Design the member that hangs a 450 mm high wall cabinet on its two screws. It sits inside, against the 4 mm back panel and directly under the top board.

- Sides: 276 apart. Each has an upright groove 6 wide and 5.5 deep, whose front edge is 11 ahead of the back panel. The groove is open for 50 below the top board.
- Wall screws: 4.5 in diameter with 12 mm heads, 200 apart, set by hand to within 2 mm. They are tightened from inside the cabinet.
- The case must hook over the heads and allow the low side to be raised until it is level.
- The back panel will get the same openings as this part.
- Load: 300 N down on the pair, or 350 N on one screw alone when someone leans on the open door.
- Bathroom air; 200 a year.

Hooking over a fixed screw head calls for keyholes, and 350 N on one of them calls for solid wood around it. The rail is oak, 276 x 50 x 11 between the sides, sawn and routed. A tongue 5 long and 5.8 thick at each end, flush with the front face, is glued into the side's groove.

The 14 mm entry holes pass the 12 mm heads. The slots above are 6.5 wide, which gives each screw 1 mm either way and so takes up the 2 mm setting error. Their centres end 14 mm above the entry's, which leaves travel for levelling.

The slot's end bears on the screw with 350 / (4.5 x 11) = 7 MPa. There is 17.75 mm of wood above it. If that strip alone carried the bending from the screw to the side, 350 x 38 = 13,300 N·mm on 577 mm³ would be 23 MPa, which oak takes.

The model, in FreeCAD:

```python
"""Hanging rail."""

import math

import FreeCAD as App
import Part
from FreeCAD import Vector

WIDTH = 298
BOARD = 11
INNER = WIDTH - 2 * BOARD
FIT = 0.2  # play of a glued joint
HOUSING = 6
TONGUE = 5
HANGER = 50  # hanging rail under the top
WALL_HOLE, KEYHOLE, KEYHOLE_DROP = 6.5, 14, 14  # the narrow part leaves a screw 1 of play each way, and passes drill and plug
KEYHOLES = [(hand * 100, 4) for hand in (-1, 1)]  # their upper ends, from the rail's middle


def keyholes(z):
    """Through the hanging rail and the back; z is the rail's middle."""
    r_slot, r_head = WALL_HOLE / 2, KEYHOLE / 2
    neck = math.sqrt(r_head**2 - r_slot**2)  # from the head's centre up to where the slot begins
    holes = []
    for x, top in KEYHOLES:
        upper = z + top
        head = upper - KEYHOLE_DROP
        upper_left = Vector(x - r_slot, 0, upper)
        upper_right = Vector(x + r_slot, 0, upper)
        neck_left = Vector(x - r_slot, 0, head + neck)
        neck_right = Vector(x + r_slot, 0, head + neck)
        outline = Part.Wire([
            Part.Arc(upper_left, Vector(x, 0, upper + r_slot), upper_right).toShape(),
            Part.LineSegment(upper_right, neck_right).toShape(),
            Part.Arc(neck_right, Vector(x, 0, head - r_head), neck_left).toShape(),
            Part.LineSegment(neck_left, upper_left).toShape(),
        ])
        holes.append(Part.Face(outline).extrude(Vector(0, BOARD, 0)))
    return holes


rail = Part.makeBox(INNER, BOARD, HANGER, Vector(-INNER / 2, 0, -HANGER / 2))
tongues = Part.makeBox(
    INNER + 2 * TONGUE, HOUSING - FIT, HANGER, Vector(-INNER / 2 - TONGUE, 0, -HANGER / 2)
)

result = rail.fuse(tongues).removeSplitter()
for hole in keyholes(0):
    result = result.cut(hole)
Part.show(result)
```
